This piece joins the robot's forearm tube to its wrist and houses two motors beside the tool's lines. Datum: centre of the tube's end face; x forward, y left, z up, in mm.

- Tube: 60 mm centring ring, nine 6.6 mm holes on 76 with one at the top, passage 50.
- Wrist plate at x 241: 6.6 mm holes at (y,z) (−34,±52), (−46,±52), (−31.5,0), (−96,±51); 5 mm dowels at (−60,−52), (−31.5,30). It carries a motor 60 square and 98 long, pointing back from (−68.5,−12), and a 12 mm drive shaft at (−68.5,26) that runs back to the second motor's gear unit.
- Second motor with gear unit: x 16 to 142, the boss round its shaft to 148, its shaft to 162, seated at y −38.5; bolts at (x,z) (100,30), (100,41), (119,−46), (134,−46); 4 mm dowels at (109,35.5), (126.5,−46). It comes out sideways.
- A 44 mm conduit at y 10, z 12 is held by a clamp with an M6 screw through the left wall at x 136, and swings up and down with the wrist from x 190.
- Fingers must reach the lead clamp at x 31, z 18, which an M6 screw holds. The motors' leads pass through an M20 × 1.5 gland at (x,z) (74,39).

Bending at the tube peaks at 600 N m, twist at 195. Keep dust out and mass low. 1,500 yearly.

A light, deep box with two rooms is a sand casting: A356, hardened to T6, parted at mid-height.

A lengthwise wall splits it into a motor bay on the right and a tunnel for the conduit on the left. From x 190 the left side is open so that the conduit can swing up and down. There this wall and the bay's 5 mm walls carry the wrist alone, so the wall is 12.5 mm thick at mid-height; draft thins it to 10.6 mm at its upper and lower edges.

- The bay is open to the right on a face slanted by 14°, so the gear unit lifts out sideways. Eight M4 threads hold a cover with a gasket against dust.
- The gear unit rests on two milled pads 1 mm proud of the wall, with two 4 mm dowels, so only small areas need accuracy.
- A frame at the front surrounds the forward motor and closes the cover's rim.
- A 64 × 42 mm hand hole in the left side gives access to the lead clamp.

The part in CadQuery (millimetres):

```python
"""Forearm housing.

The brief's datum lies at x = 412 here; y and z are the same. J5 is the second motor with its gear unit, J6 the forward motor.
"""

import math
import cadquery as cq

DRAFT = 2
LEAD_IN = 0.4
SLIP = 0.02  # a dowel is pressed into one piece, and slips into the other, which is cut with the stock oversize reamer
TUBE_X = 106
TUBE_L = 153
TUBE_CIRCLE = 76
TUBE_PILOT = 60
PASSAGE = 50
ARM_HALF_W, ARM_HALF_H, TOP_FLAT, SIDE_FLAT = 53, 60, 23, 28
HOUSING_X = TUBE_X + 2 * TUBE_L
MOUTH_X = 600
PLATE_X = 653
INNER_Y = -25
SEAM_Y = -50
SEAM_ANGLE = 14
SEAM_SCREWS = [(s, z) for s in (48, 102, 156, 210) for z in (-53, 53)]
WRIST_BOLTS = [(-34, -52), (-46, -52), (-34, 52), (-46, 52), (-31.5, 0)]
PLATE_BOLTS = [(-96, -51), (-96, 51)]
WRIST_DOWELS = [(-60, -52), (-31.5, 30)]
BAY_FLOOR, TUNNEL_FLOOR, BAY_GLAND, LEAD_CLAMP = -37.5, INNER_Y + 0.5, (486, 39), (443, 18)
HATCH_X, HATCH_HALF, HATCH_RIM, HATCH_Y, HATCH_SCREWS = (436, 500), 21, 13, 50.5, [(429, 0), (507, 0)]  # hand hole over the lead clamp and the gland
J5_MOTOR_X = 526
J5_SEAT_Y = -38.5
J5_FOOT_X = 506
J5_FOOT_BOLTS = [(512, 30), (512, 41), (531, -46), (546, -46)]
J5_FOOT_DOWELS = [(521, 35.5), (538.5, -46)]
CONDUIT_CLAMP = (548, 12)
CLAMP_BOSS = 42

PITCH = {4: 0.7, 5: 0.8, 6: 1, 20: 1.5}  # ISO coarse; M20 x 1.5 for glands
DRILL_POINT = 140


def block(x, y, z, axis, r):
    """A box between limits, its edges along one axis rounded."""
    return (
        cq.Workplane()
        .box(x[1] - x[0], y[1] - y[0], z[1] - z[0], centered=False)
        .translate((x[0], y[0], z[0]))
        .edges("|" + axis)
        .fillet(r)
    )


def holes(spots, kind, d, depth, through=False):
    """Cutters for drilled, tapped or reamed holes at the points of a workplane that faces out of the metal."""
    core, deep, full = d, depth + 0.5, depth
    if kind == "tap":
        core = round(d - PITCH[d] + 0.01, 1)
        deep = depth + (3.6 if through else 2) * PITCH[d]
        full = depth + (2 * PITCH[d] if through else 0)
    elif kind == "ream":
        core, deep = round(d - 0.2, 1), depth + 1.5
    section = [(0, -deep - core / 2 / math.tan(math.radians(DRILL_POINT / 2))), (core / 2, -deep)]
    if core < d:
        section += [(core / 2, -full), (d / 2, -full)]
    section += [(d / 2, 1), (0, 1)]
    tool = cq.Workplane("XZ").polyline(section).close().revolve(360, (0, 0, 0), (0, 1, 0)).val()
    return spots.eachpoint(lambda place: tool.moved(place), True)


def seam_y(x):
    return SEAM_Y - (x - HOUSING_X) * math.tan(math.radians(SEAM_ANGLE))


# the forearm cover's joint face
SEAM_COS, SEAM_SIN = math.cos(math.radians(SEAM_ANGLE)), math.sin(math.radians(SEAM_ANGLE))
SEAM = cq.Plane(origin=(HOUSING_X, SEAM_Y, 0), xDir=(SEAM_COS, -SEAM_SIN, 0), normal=(-SEAM_SIN, -SEAM_COS, 0))


def forearm_housing_body():
    rear, front = HOUSING_X - 5, PLATE_X + 5
    outline = [
        (rear, seam_y(rear) - 4),
        (front, seam_y(front) - 4),
        (front, INNER_Y),
        (MOUTH_X + 2, INNER_Y),
        (MOUTH_X + 2, 22),
        (MOUTH_X + 24, 70),
        (rear, 70),
    ]
    profile = (
        cq.Sketch()
        .polygon(outline + outline[:1])
        .vertices(cq.selectors.NearestToPointSelector((MOUTH_X + 2, INNER_Y, 0)))
        .fillet(4)
        .reset()
        .vertices(cq.selectors.NearestToPointSelector((MOUTH_X + 2, 22, 0)))
        .fillet(10)
        .reset()
    )
    # drawn out to both sides of the casting's parting
    casting = cq.Workplane("XY").placeSketch(profile).extrude(ARM_HALF_H + 1, taper=DRAFT).mirror("XY", union=True)

    # the middle of the upright flat is raised, for draft
    section = (
        cq.Workplane("YZ", origin=(rear - 5, 0, 0))
        .polyline([
            (TOP_FLAT, -ARM_HALF_H),
            (ARM_HALF_W - 1, -SIDE_FLAT),
            (ARM_HALF_W, 0),
            (ARM_HALF_W - 1, SIDE_FLAT),
            (TOP_FLAT, ARM_HALF_H),
            (-130, ARM_HALF_H),
            (-130, -ARM_HALF_H),
        ])
        .close()
        .extrude(front - rear + 10)
        .edges("|X")
        .filter(lambda e: 0 < e.Center().y < ARM_HALF_W - 0.5)
        .fillet(14)
    )

    # rear face, front face and cover face
    machined = (
        cq.Workplane("XY")
        .polyline([(HOUSING_X, SEAM_Y), (PLATE_X, seam_y(PLATE_X)), (PLATE_X, 75), (HOUSING_X, 75)])
        .close()
        .extrude(75, both=True)
    )
    return casting.intersect(section).intersect(machined)


def forearm_housing_room():
    rear = HOUSING_X + 12
    wall = 6
    half_w, half_h = ARM_HALF_W - wall, ARM_HALF_H - wall
    top_flat, side_flat = TOP_FLAT - 0.4 * wall, SIDE_FLAT - 0.4 * wall

    # motor bay
    bay = block((rear, PLATE_X - 17), (-135, BAY_FLOOR), (5 - ARM_HALF_H, ARM_HALF_H - 5), "Y", 5)
    # frame round the J6 motor, which closes the cover's rim
    frame = block((PLATE_X - 30, PLATE_X + 25), (-100, BAY_FLOOR), (-43.5, 43.5), "X", 1)
    # conduit tunnel
    tunnel = (
        cq.Workplane("YZ", origin=(rear, 0, 0))
        .polyline([
            (top_flat, -half_h),
            (half_w, -side_flat),
            (half_w, side_flat),
            (top_flat, half_h),
            (TUNNEL_FLOOR, half_h),
            (TUNNEL_FLOOR, -half_h),
        ])
        .close()
        .extrude(PLATE_X + 25 - rear)
        .edges("|X")
        .filter(lambda e: e.Center().y > 0)
        .fillet(14 - wall)
        .edges("|X and <Y")
        .fillet(5)
    )
    passage = cq.Workplane("YZ", origin=(HOUSING_X - 35, 0, 0)).circle(PASSAGE / 2 - 1).extrude(rear + 36 - HOUSING_X)
    room = bay.union(frame).union(tunnel).union(passage)

    # pads under the J5 gear case
    for x, z in (((J5_FOOT_X, 551), (24, 45)), ((J5_MOTOR_X, 551), (-58, -32))):
        room = room.cut(block(x, (J5_SEAT_Y - 2, BAY_FLOOR + 1), z, "Y", 3))

    # screw bosses
    top = cq.Workplane("XZ", origin=(0, 60, 0))
    room = room.cut(top.pushPoints([CONDUIT_CLAMP]).circle(11).extrude(60 - CLAMP_BOSS))
    room = room.cut(top.pushPoints(HATCH_SCREWS).circle(6).extrude(59 - CLAMP_BOSS))
    return room.cut(cq.Workplane(SEAM).workplane(offset=-17).pushPoints(SEAM_SCREWS).circle(5.5).extrude(29))


part = forearm_housing_body().cut(forearm_housing_room())

rear_face = cq.Workplane("ZY", origin=(HOUSING_X, 0, 0))
gear_seat = cq.Workplane("XZ", origin=(0, J5_SEAT_Y, 0))
bay_seat = cq.Workplane("XZ", origin=(0, BAY_FLOOR + 2, 0))
front_face = cq.Workplane("YZ", origin=(PLATE_X, 0, 0))
hatch_seat = cq.Workplane("ZX", origin=(0, HATCH_Y, 0))
clamp_seat = cq.Workplane("ZX", origin=(0, CLAMP_BOSS + 8, 0)).pushPoints([CONDUIT_CLAMP[::-1]])

# pilot and passage
bore = (
    cq.Workplane("XY")
    .polyline([
        (HOUSING_X - 1, 0),
        (HOUSING_X - 1, TUBE_PILOT / 2 + LEAD_IN),
        (HOUSING_X, TUBE_PILOT / 2 + LEAD_IN),
        (HOUSING_X + LEAD_IN, TUBE_PILOT / 2),
        (HOUSING_X + 4, TUBE_PILOT / 2),
        (HOUSING_X + 4, PASSAGE / 2 + 1),
        (HOUSING_X + 18, PASSAGE / 2 + 1),
        (HOUSING_X + 18, 0),
    ])
    .close()
    .revolve(360, (0, 0, 0), (1, 0, 0))
)

cuts = [
    bore,
    # forearm bolts
    holes(rear_face.polarArray(TUBE_CIRCLE / 2, 0, 360, 9), "tap", 6, 12, through=True),
    # seat of the J5 gear case, its bolts and dowels
    block((490, 566), (J5_SEAT_Y - 3, J5_SEAT_Y), (20, 46.5), "Y", 6),
    block((522, 556), (J5_SEAT_Y - 3, J5_SEAT_Y), (-54.5, -16), "Y", 6),
    holes(gear_seat.pushPoints(J5_FOOT_BOLTS), "tap", 5, 10.5),
    holes(gear_seat.pushPoints(J5_FOOT_DOWELS), "ream", 4, 8),
    # gland
    bay_seat.pushPoints([BAY_GLAND]).circle(15).extrude(3),
    holes(bay_seat.pushPoints([BAY_GLAND]), "tap", 20, 11, through=True),
    # lead clamp screw
    bay_seat.pushPoints([LEAD_CLAMP]).circle(7).extrude(3),
    holes(bay_seat.pushPoints([LEAD_CLAMP]), "drill", 6.6, 11),
    # wrist bolts and dowels
    holes(front_face.pushPoints(WRIST_BOLTS + PLATE_BOLTS), "tap", 6, 13),
    holes(front_face.pushPoints(WRIST_DOWELS), "ream", 5 + SLIP, 9),
    # hatch seat, hand hole and hatch screws
    block((HATCH_X[0] - HATCH_RIM - 1, HATCH_X[1] + HATCH_RIM + 1), (HATCH_Y, HATCH_Y + 4), (-42, 42), "Y", 10),
    block(HATCH_X, (ARM_HALF_W - 7, HATCH_Y + 1), (-HATCH_HALF, HATCH_HALF), "Y", 7),
    holes(hatch_seat.pushPoints([(z, x) for x, z in HATCH_SCREWS]), "tap", 4, 8, through=True),
    # conduit clamp screw
    clamp_seat.circle(6).extrude(4),
    holes(clamp_seat, "drill", 6.6, 9),
    # cover screws
    holes(cq.Workplane(SEAM).pushPoints(SEAM_SCREWS), "tap", 4, 10),
]
for cut in cuts:
    part = part.cut(cut, clean=False)

result = part
```
